- A 50 g recording camera, 21 mm wide, is strapped to this small platform on a racing quadcopter. The platform floats on rubber, so that motor vibration doesn't reach the picture.
- Datum: platform centre, x right, y to the tail.
- Four hollow rubber balls, 12 mm across, hold it from below at (±7.5, -17) and (±10, 17). Each has a neck 6.9 mm thick and 1.2 mm long, then a 9.6 mm flange that is pinched through the platform.
- The strap is 12 mm wide and 1.5 mm thick.
- The deck below is 10 mm away. A battery may start 28 mm behind the datum.
- At full throttle the camera pulls 3.7 N.
- It must come off by hand.
- 3,000 a year; the maker routes circuit boards and buys no new machines.

The balls' necks call for a 1.2 mm sheet. FR4 in that thickness is ordinary stock for a maker of circuit boards, who routes the outline and all the openings and then tumbles the edges so that they don't fray the strap.

Holes of 6.5 mm squeeze the 6.9 mm necks, which stops rattle. The flanges hold the platform down, so no screw bridges the rubber and it pulls off by hand.

Two slots of 15 x 3 mm stand 22 mm apart between centres. The strap therefore rises right beside the 21 mm camera and pulls it straight down.

The platform is 48 mm long and 35 wide, which covers the balls' flanges and ends 4 mm short of the battery's room. Its sides step in to 32 mm beside the slots, where 3.5 mm of sheet remains outside each. A 10 mm hole in the middle takes out some weight.

The model, in CadQuery:

```python
"""Camera plate."""

import cadquery as cq

PLATE_T = 1.2


def both_sides(*places):
    return [(side * x, y) for x, y in places for side in (-1, 1)]


SLOT_W = 3
CAMERA_OUTLINE = [(10.5, -24.3, 3), (17.7, -19, 3), (17.7, -12.5, 2), (16, -10.7, 1), (16, 9, 1), (17.7, 10.8, 2), (17.7, 24, 3.5)]
CAMERA_HOLE_D, CAMERA_SLOT_X, CAMERA_SLOT_L = 10, 11, 15
DAMPER_SEATS = both_sides((7.5, -17), (10, 17))
DAMPER_HOLE_D = 6.5


def outline_plate(half, thickness):
    """A plate that is symmetric about the y axis, from the rounded corners of its right half."""
    corners = [*half, *[(-x, y, r) for x, y, r in reversed(half)]]
    body = cq.Workplane("XY").polyline([(x, y) for x, y, _ in corners]).close().extrude(thickness)
    for x, y, r in corners:
        body = body.edges("|Z").edges(cq.selectors.NearestToPointSelector((x, y, thickness / 2))).fillet(r)
    return body


plate = (
    outline_plate(CAMERA_OUTLINE, PLATE_T)
    .faces(">Z")
    .workplane(origin=(0, 0, PLATE_T))
    .pushPoints(both_sides((CAMERA_SLOT_X, 0)))
    .slot2D(CAMERA_SLOT_L, SLOT_W, 90)
    .cutThruAll()
    .pushPoints([(0, 0)])
    .hole(CAMERA_HOLE_D)
    .pushPoints(DAMPER_SEATS)
    .hole(DAMPER_HOLE_D)
)

result = plate
```
